Background: a fixed castor's wheel needs a carrier between its axle and a mounting plate. The datum is the centre of the carrier's underside, with X along the rolling direction, Y along the axle and Z toward the axle.

Requirements:
- Sit on a flat platform, 50 mm in X by 30 mm in Y, held by four 5 mm rivets at X ±13, Y ±7.5 mm; no more than 0.5° askew. The platform's holes are 5.1 mm.
- Hold an M8 axle bolt at Z = 89.5 mm. It clamps a pack 34 mm long, which needs flat seats 22 mm across. The pack ends in thread guards 71 mm across, which dish away from the seats: 1.5 mm inward at 31 mm across, 2.5 mm at the rim.
- Clear a wheel 126 mm in diameter and 26 mm wide.
- Stay within Y ±20 mm, so that a socket reaches the mounting bolts.
- Carry 883 N down, 180 N along Y at the tread (63 mm beyond the axle) and 430 N along X at the axle.
- Resist damp. Make 100,000 a year.

The push along Y governs. With the axle clamped, each leg takes 90 N and bends in an S. Just below the bolt's head, where the leg is 30 mm wide, 3.4 N·m on 20 mm³ gives 170 MPa. That calls for 2 mm S355, folded from strip into one U 38 mm wide and zinc plated.

The legs are 49 mm wide to about 60 mm up, then taper to an 11.5 mm end radius. A panel sunk 1 mm raises each leg's second moment from 33 to about 56 mm⁴. It stops 14 mm short of the axle, which leaves the seat flat, and still clears the thread guards by about 0.4 mm and a centred wheel by 3 mm. Its foot runs through a gusset into the bend, so the die can withdraw.

Lips 4.5 mm high edge the base, with their corners beyond the legs' edges to ease the notch at the root. Rivet holes of 5.1 mm hold the twist to 0.4°, and the 8.4 mm axle holes are pierced after folding.

CAD program (CadQuery, mm):

```python
"""Fork."""

from math import cos, radians, sin, sqrt, tan

import cadquery as cq

SHEET = 2  # plate and fork
AXLE_Z = 93.5  # above the mounting face
PLATFORM_H = 2
FORK_Z = SHEET + PLATFORM_H
FORK_W, BASE_L, BASE_BOW_R, BASE_CORNER, BEND_R = 38, 64, 55, 5.5, 5
LIP_H, LIP_BLEND = 4.5, 3.5  # low lips, whose corners lie beyond the leg's edge, ease the notch at its root
LEG_W, LEG_END_R, LEG_TAPER = 49, 11.5, 22
AXLE_H, AXLE_HOLE = AXLE_Z - FORK_Z, 8.4
PANEL_W, PANEL_FOOT, PANEL_NOSE_H, PANEL_NOSE_R, PANEL_TAPER = 19, 11, 69, 4.5, 19
PANEL_DEPTH, PANEL_SLOPE = 1, 45  # a sunk panel stiffens each leg
FOOT_STEP = 0.5  # the panel's foot steps down into a gusset that runs on into the bend, so that it leaves the die
GUSSET_DEPTH = PANEL_DEPTH + FOOT_STEP
RIVET_PITCH = (26, 15)
RIVET_HOLE = 5.1


def tongue(workplane, width, nose_h, nose_r, taper, corner_r):
    """An outline that runs parallel from the base, then tapers to a round nose."""
    lean = radians(taper)
    apex = nose_h + nose_r / sin(lean)
    shoulder = apex - width / 2 / tan(lean)
    # The shoulder's arc starts at the height of its centre
    corner_x, corner_h = width / 2 - corner_r, shoulder - corner_r * tan(lean / 2)
    mid_x, mid_h = corner_x + corner_r * cos(lean / 2), corner_h + corner_r * sin(lean / 2)
    end_x, end_h = corner_x + corner_r * cos(lean), corner_h + corner_r * sin(lean)
    nose_x, nose_start = nose_r * cos(lean), nose_h + nose_r * sin(lean)
    return (
        workplane.moveTo(-width / 2, 0)
        .lineTo(width / 2, 0)
        .lineTo(width / 2, corner_h)
        .threePointArc((mid_x, mid_h), (end_x, end_h))
        .lineTo(nose_x, nose_start)
        .threePointArc((0, nose_h + nose_r), (-nose_x, nose_start))
        .lineTo(-end_x, end_h)
        .threePointArc((-mid_x, mid_h), (-width / 2, corner_h))
        .close()
    )


def bend_section(x, sunk, inset):
    """The outline, across the fork at x, of what lies outside the bends."""
    half, r = FORK_W / 2 - sunk - inset, BEND_R - inset
    flat, mid = half - r, r * sin(radians(45))
    return (
        cq.Workplane("YZ", origin=(x, 0, 0))
        .moveTo(-FORK_W, -BEND_R)
        .lineTo(FORK_W, -BEND_R)
        .lineTo(FORK_W, BEND_R)
        .lineTo(half, BEND_R)
        .threePointArc((flat + mid, BEND_R - mid), (flat, inset))
        .lineTo(-flat, inset)
        .threePointArc((-flat - mid, BEND_R - mid), (-half, BEND_R))
        .lineTo(-FORK_W, BEND_R)
        .close()
        .val()
    )


def fork_form(inset):
    """A solid whose skin is the fork's outer face (inset 0) or its inner face (inset SHEET)."""
    spread = inset * tan(radians(PANEL_SLOPE / 2))  # keeps the panel's wall one sheet thick
    half_w, half_l = FORK_W / 2 - inset, BASE_L / 2 - inset
    corner_x = sqrt((BASE_BOW_R - inset) ** 2 - half_w**2) - (BASE_BOW_R - BASE_L / 2)
    form = (
        cq.Workplane("XY", origin=(0, 0, inset))
        .moveTo(-corner_x, -half_w)
        .lineTo(corner_x, -half_w)
        .threePointArc((half_l, 0), (corner_x, half_w))
        .lineTo(-corner_x, half_w)
        .threePointArc((-half_l, 0), (-corner_x, -half_w))
        .close()
        .extrude(AXLE_H + 2 * LEG_END_R - inset)
        .edges("|Z")
        .fillet(BASE_CORNER - inset)
        .faces("<Z")
        .edges()
        .fillet(BEND_R - inset)
    )

    floor = cq.Workplane("XZ", origin=(0, -(FORK_W / 2 - PANEL_DEPTH - inset), 0))
    width, nose_r = PANEL_W + 2 * spread, PANEL_NOSE_R + spread
    flare = SHEET / tan(radians(PANEL_SLOPE))
    panel = tongue(floor, width, PANEL_NOSE_H, nose_r, PANEL_TAPER, width / 5)
    panel = tongue(
        panel.workplane(offset=SHEET),
        width + 2 * flare,
        PANEL_NOSE_H,
        nose_r + flare,
        PANEL_TAPER,
        width / 5 + flare,
    ).loft(ruled=True)
    form = form.cut(panel).cut(panel.mirror("XZ"))

    foot_h = 2 * (PANEL_FOOT + spread)
    step_run = FOOT_STEP / tan(radians(PANEL_SLOPE))
    foot = (
        cq.Workplane("XZ", origin=floor.plane.origin.toTuple())
        .rect(width, foot_h)
        .workplane(offset=-FOOT_STEP)
        .rect(width - 2 * step_run, foot_h - 2 * step_run)
        .loft(ruled=True)
    )
    form = form.cut(foot).cut(foot.mirror("XZ"))

    # The bend keeps its full radius across the gusset and its sloped sides
    brim = PANEL_W / 2 + spread + PANEL_DEPTH / tan(radians(PANEL_SLOPE))
    toe = brim - GUSSET_DEPTH / tan(radians(PANEL_SLOPE))
    sections = [
        bend_section(x, sunk, inset)
        for x, sunk in ((-brim, 0), (-toe, GUSSET_DEPTH), (toe, GUSSET_DEPTH), (brim, 0))
    ]
    return form.cut(cq.Workplane(obj=cq.Solid.makeLoft(sections, True)))


# Trimmed to the legs and the low lips between them
legs = tongue(
    cq.Workplane("XZ", origin=(0, FORK_W, 0)), LEG_W, AXLE_H, LEG_END_R, LEG_TAPER, LEG_W / 5
).extrude(2 * FORK_W)
lips = cq.Workplane("XY").box(2 * BASE_L, 2 * FORK_W, 2 * LIP_H)
axle = cq.Workplane("XZ", origin=(0, FORK_W, AXLE_H)).circle(AXLE_HOLE / 2).extrude(2 * FORK_W)
outline = (
    legs.union(lips)
    .edges(
        cq.selectors.BoxSelector(
            (-LEG_W / 2 - 1, -1, LIP_H - 1), (LEG_W / 2 + 1, 1, LIP_H + 1)
        )
    )
    .fillet(LIP_BLEND)
    .cut(axle)
)

rivets = (
    cq.Workplane("XY", origin=(0, 0, -SHEET))
    .rarray(*RIVET_PITCH, 2, 2)
    .circle(RIVET_HOLE / 2)
    .extrude(3 * SHEET)
)

fork = fork_form(0).cut(fork_form(SHEET)).intersect(outline).cut(rivets)

result = fork
```
